Foot and housing of a small six-axis arm. Datum: centre of the mounting face, x forward, z up.

- Cell: four M8 bolts on a 135 mm square.
- Turning unit, from above: plate Ø150 seated at z = 178, spigot Ø100 x 3, six M5 on Ø124 (at 0°, 180° and the four 45° points).
- Below it hangs a motor plate, 152 x 78, with a 60 mm square motor at x = -81 down to z = 58. Both enter from below.
- Bottom cover 191 x 100, centred at x = -44, six M3 (on 170 x 91, and midway along its long sides).
- Rear plates at x = -160: 98 x 88 at z = 57 (M3 on 86 x 72) and 98 x 74 at z = 140 (M3 on 86 x 58).
- Front cover, z 115 to 172, bent at (72, 0), (69.6, ±18) and (56.2, ±40), with flaps that point toward (35.8, ±56); M3 at (48.3, ±46.2), z = 120 and 154. The drive belt at z = 149.5 is inspected behind it.
- Crash loads: 310 N m about z, 350 N m tilting.
- Dry cell, 1,200 a year.

The base is a box that must be open below, behind, above and in front, yet stiff at the top seat. I cast it in A356 in sand round one core; the core's supports leave the openings that are needed anyway. A welded box would need many plates and the same milling afterwards.

The box is 112 wide with 5 mm side walls. Its bottom opening, 174 x 82, lets the motor plate through. Under the top seat the roof is about 11 thick, so the M5 screws get 9 mm of thread. The seat lies in a shallow Ø151 recess, and a Ø100 H7 bore centres the turning unit.

The foot spreads to 160 square. Its bolt seats are milled from the sides at 40 mm height, clear of the box, and pockets underneath keep the metal thin. In a crash each bolt takes about 310 / (4 x 0.095) = 0.8 kN sideways.

The front window is 64 x 34, well inside its cover. Machined seats stay free of paint.

The model, in CadQuery:

```python
"""Base."""

import math
import cadquery as cq
from cadquery import Vector

UP, DOWN, FRONT, BACK, FAR, NEAR = (Vector(v) for v in [(0, 0, 1), (0, 0, -1), (1, 0, 0), (-1, 0, 0), (0, 1, 0), (0, -1, 0)])


def bolt_circle(diameter, count, start=0, centre=(0, 0)):
    turns = [math.radians(start + 360 * k / count) for k in range(count)]
    return tuple((centre[0] + diameter / 2 * math.cos(t), centre[1] + diameter / 2 * math.sin(t)) for t in turns)


def corners(length, width, centre=(0, 0)):
    return tuple((centre[0] + u * length / 2, centre[1] + v * width / 2) for u, v in ((-1, -1), (1, -1), (1, 1), (-1, 1)))


def oblong(x0, x1, y0, y1, radius):
    """The four rounds (x, y, radius) of a rounded rectangle."""
    return [(x0 + radius, y0 + radius, radius), (x1 - radius, y0 + radius, radius), (x1 - radius, y1 - radius, radius), (x0 + radius, y1 - radius, radius)]


def facing(way, at=(0, 0, 0)):
    """The plane at a point that looks that way. Its x is the link's x, or the link's y on an end face."""
    across = FAR if abs(way.x) > 0.99 else FRONT - way * way.x
    return cq.Plane(at, across, way)


CENTRE = ((0, 0),)
PITCH = {3: 0.5, 5: 0.8}
TAP_DRILL = {3: 2.5, 5: 4.2}
CLEARANCE = {8: 9}
DRILL_POINT, TAP_RUN_OUT = 140, 3  # degrees, pitches
LEAD_IN = 0.5
DRAFT = math.tan(math.radians(1.2))
WALL = 5
STOCK = 2.5
CORE_PRINT = 22
FOOT, FOOT_HEIGHT, FOOT_BOLTS = 160, 40, corners(135, 135)  # the arm has no lifting eye: it is folded and carried by its base and upper arm
BASE_WIDTH, BASE_TOP = 112, 187
BASE_NOSE = [(0, 72), (18, 70), (40, 57), (BASE_WIDTH / 2, 37)]  # y, x of the front's facets
BASE_BLEND = 20  # from the sides into the front
BASE_RIB, BASE_RIB_HEIGHT = [(-100, 142, 4.5), (-40, 91, 4.5)], 1.5  # slants over each side
FRONT_COVER, FRONT_FLAP, FRONT_SCREW_EDGE = (115, 172), 15, 5  # from z, to z; its length on the outer facets; screws from its edges
FRONT_SCREWS_Z = (120, 154)  # the upper pair lies below the top plate's threads
BELT_WINDOW = (64, 126, 160)  # width, from z, to z
BASE_BACK = facing(BACK, (-160, 0, 0))
UNDERSIDE, BOTTOM_RECESS = facing(DOWN, (-44, 0, 0)), 4
BOTTOM_COVER, BOTTOM_SCREWS = (191, 100), corners(170, 91) + ((0, 45.5), (0, -45.5))
PANEL_SEAT, PANEL, PANEL_SCREWS = facing(BACK, (-160, 0, 57)), (98, 88), corners(86, 72)
BATTERY_SEAT, BATTERY_COVER, BATTERY_SCREWS = facing(BACK, (-160, 0, 140)), (98, 74), corners(86, 58)
WINDOW_MARGIN = (13, 9)  # a rear plate overlaps its window so far
PLATE_SEAT = facing(UP, (0, 0, 178))
PLATE_D = 150
PLATE_SPIGOT = (100, 3)
PLATE_BOLTS = bolt_circle(124, 4, 45) + bolt_circle(124, 2)


def cleaned(body):
    """Merges faces that lie in one surface; a body whose faces can't be merged stays as it is."""
    try:
        return body.clean()
    except Exception:
        return body


def joined(body, parts):
    for part in parts:
        body = cleaned(body.union(part, clean=False))
    return body


def without(body, tools):
    for tool in tools:
        body = cleaned(body.cut(tool, clean=False))
    return body


def outline(workplane, rounds, inset=0):
    """A wire of arcs (x, y, radius), anticlockwise, and their tangents. A negative radius is a hollow."""
    normals = []
    for (x0, y0, r0), (x1, y1, r1) in zip(rounds, rounds[1:] + rounds[:1]):
        turn = math.atan2(y1 - y0, x1 - x0) - math.acos((r0 - r1) / math.hypot(x1 - x0, y1 - y0))
        normals.append(Vector(math.cos(turn), math.sin(turn)))
    arcs = []
    for (x, y, full), before, after in zip(rounds, normals[-1:] + normals, normals):
        radius = full - inset if full < 0 else max(full - inset, 3)
        centre = Vector(x, y) - (before + after) * ((radius - full + inset) / (1 + before.dot(after)) if radius != full - inset else 0)
        arcs.append((centre + before * radius, centre + after * radius))
    last = arcs[-1][1]
    path = workplane.moveTo(last.x, last.y)
    for start, end in arcs:
        path = path.lineTo(start.x, start.y).tangentArcPoint(end, relative=False)
    return path.close().val()


def lofted(plane, levels):
    """A solid through outlines (height, rounds, inset) over a plane."""
    wires = [outline(cq.Workplane(plane).workplane(offset=height), rounds, inset) for height, rounds, inset in levels]
    return cleaned(cq.Workplane(obj=cq.Solid.makeLoft(wires, True)))


def slab(rounds, width, edge=0):
    """A side outline given a width, with draft both ways from the parting at y = 0."""
    body = lofted("XZ", [(y, rounds, abs(y) * DRAFT) for y in (-width / 2, 0, width / 2)])
    return body.faces("<Y or >Y").edges().fillet(edge) if edge else body


def holes(plane, section, spots=CENTRE):
    """A half section (radius, z) turned about z, at each spot on a plane."""
    hole = cq.Workplane("XZ").polyline(section).close().revolve(360, (0, 0, 0), (0, 1, 0)).val()
    return cq.Workplane(plane).pushPoints(spots).eachpoint(lambda at: hole.moved(at), True)


def drill_point(d):
    return d / 2 / math.tan(math.radians(DRILL_POINT / 2))


def drilled(plane, d, depth, spots):
    return holes(plane, [(0, 0), (d / 2, 0), (d / 2, -depth), (0, -depth - drill_point(d))], spots)


def tapped(plane, d, depth, spots):
    pilot, full = TAP_DRILL[d], depth + TAP_RUN_OUT * PITCH[d]
    section = [(0, 0), (d / 2, 0), (d / 2, -depth), (pilot / 2, -depth), (pilot / 2, -full), (0, -full - drill_point(pilot))]
    return holes(plane, section, spots)


def base_side(nose):
    back, step = BASE_BACK.origin.x - STOCK, PLATE_SEAT.origin.z + STOCK
    return [(back + 6, 3, 6), (nose - 4, 1, 4), (nose - 4, step - 3, 4), (-52, step + 7, -6), (-66, BASE_TOP - 5, 6), (back + 8, BASE_TOP - 7, 8)]


def base_room(nose):
    back = BASE_BACK.origin.x + 8
    return [(back + 5, 16, 5), (nose - 11, 16, 5), (nose - 11, 162, 5), (-74, 173, -6), (-90, BASE_TOP - 9, 5), (back + 5, BASE_TOP - 9, 5)]


def faceted(side, facets):
    across = [(-y, nose) for y, nose in facets[:0:-1]] + facets
    return lofted("XZ", [(y, side(nose), abs(y) * DRAFT) for y, nose in across])


def base_plan(inset):
    """Rounds the corners between the sides and the outer facets."""
    inner, corner = (Vector(x - y * DRAFT, y) for y, x in BASE_NOSE[-2:])
    along = (inner - corner).normalized()
    centre = corner - Vector(BASE_BLEND * math.tan(along.getAngle(FRONT) / 2), BASE_BLEND)
    nose, back = centre - along * (centre.y / along.y), BASE_BACK.origin.x - BASE_BLEND
    rounds = [(x, y, BASE_BLEND) for x, y in ((back, -centre.y), (centre.x, -centre.y), (nose.x, 0), (centre.x, centre.y), (back, centre.y))]
    return lofted("XY", [(z, rounds, inset - 0.1) for z in (-CORE_PRINT, BASE_TOP + CORE_PRINT)])


def base_skin():
    skin = cleaned(faceted(base_side, BASE_NOSE).intersect(base_plan(0), clean=False))
    rib = slab(BASE_RIB, BASE_WIDTH + 2 * BASE_RIB_HEIGHT, edge=1)
    foot = slab(oblong(-FOOT / 2 - 1, FOOT / 2 + 1, -3.5, FOOT_HEIGHT + 3.5, 6), FOOT, edge=3)
    return joined(skin, [rib, foot])


def base_core():
    back, middle, length = BASE_BACK.origin.x, UNDERSIDE.origin.x, BOTTOM_COVER[0] - 17
    room = faceted(base_room, BASE_NOSE[:-1] + [(BASE_WIDTH / 2 - WALL, 43)])
    core = cleaned(room.intersect(base_plan(WALL), clean=False))
    parts = [slab(oblong(middle - length / 2, middle + length / 2, -CORE_PRINT, 20, 4), BOTTOM_COVER[1] - 18)]
    for seat, size in ((PANEL_SEAT, PANEL), (BATTERY_SEAT, BATTERY_COVER)):
        half = size[1] / 2 - WINDOW_MARGIN[1]
        parts.append(slab(oblong(back - CORE_PRINT, back + 16, seat.origin.z - half, seat.origin.z + half, 4), size[0] - 2 * WINDOW_MARGIN[0]))
    parts.append(slab(oblong(BASE_NOSE[-1][1], BASE_NOSE[0][1] + CORE_PRINT, *BELT_WINDOW[1:], 4), BELT_WINDOW[0]))
    parts.append(slab(oblong(-58, 58, -CORE_PRINT - 2, -0.5, 4), FOOT - 6))
    for side in (-1, 1):  # pockets under the foot
        parts.append(
            cq.Workplane("XY", origin=(0, side * (FOOT + BASE_WIDTH - 10) / 4, -10))
            .rect(100, 17)
            .extrude(FOOT_HEIGHT - WALL + 10)
            .edges("|Z")
            .fillet(5)
        )
    return joined(core, parts)


def front_flaps():
    """The two outer facets, each with its origin on the line of the cover's screws, at half its height."""
    bend, corner = (Vector(x - y * DRAFT, y) for y, x in BASE_NOSE[-2:])
    along = (corner - bend).normalized()
    at, normal = bend + along * (FRONT_FLAP - FRONT_SCREW_EDGE), along.cross(UP)
    return [cq.Plane((at.x, side * at.y, sum(FRONT_COVER) / 2), UP, (normal.x, side * normal.y, 0)) for side in (1, -1)]


def foot_bolt_seats(way):
    return (
        cq.Workplane(facing(way, way * (FOOT / 2) + UP * (FOOT_HEIGHT + 10)))
        .pushPoints([(x, 0) for x, _ in FOOT_BOLTS[:2]])
        .rect(34, 20)
        .extrude(-22)
        .edges("|Y")
        .fillet(6.5)
    )


FRONT_SCREWS = [(z - sum(FRONT_COVER) / 2, 0) for z in FRONT_SCREWS_Z]
BACK_FACE = facing(BACK, (BASE_BACK.origin.x, 0, BASE_TOP / 2))
SPIGOT_R = PLATE_SPIGOT[0] / 2
BASE_CUTS = [
    # underside, with the recess of the bottom cover
    cq.Workplane(UNDERSIDE).rect(256, FOOT + 4).extrude(4),
    cq.Workplane(UNDERSIDE).rect(BOTTOM_COVER[0] + 1, BOTTOM_COVER[1] + 1).extrude(-BOTTOM_RECESS).edges("|Z").fillet(4.5),
    tapped(facing(DOWN, UNDERSIDE.origin + UP * BOTTOM_RECESS), 3, 10.5, BOTTOM_SCREWS),
    drilled(facing(DOWN), CLEARANCE[8], FOOT_HEIGHT + 3, FOOT_BOLTS),
    # seat of the top plate; the spigot's bore has a lead-in
    cq.Workplane(PLATE_SEAT).circle((PLATE_D + 1) / 2).extrude(11),
    holes(PLATE_SEAT, [(0, 0), (SPIGOT_R + LEAD_IN, 0), (SPIGOT_R, -LEAD_IN), (SPIGOT_R, -13), (0, -13)]),
    tapped(PLATE_SEAT, 5, 16, PLATE_BOLTS),
    # back face
    cq.Workplane(BACK_FACE).rect(BASE_WIDTH + 4, BASE_TOP + 10).extrude(4.5),
    tapped(PANEL_SEAT, 3, 10.5, PANEL_SCREWS),
    tapped(BATTERY_SEAT, 3, 10.5, BATTERY_SCREWS),
    # front cover
    *[tapped(flap, 3, 9, FRONT_SCREWS) for flap in front_flaps()],
    # seats of the four foot bolts, cut from the sides
    *[foot_bolt_seats(way) for way in (NEAR, FAR)],
]


def base_throat():
    return cq.Workplane(PLATE_SEAT).workplane(offset=-20).circle(SPIGOT_R - STOCK).extrude(20 + CORE_PRINT)


blank = without(base_skin(), [base_core(), base_throat()])
result = without(blank, BASE_CUTS)
```
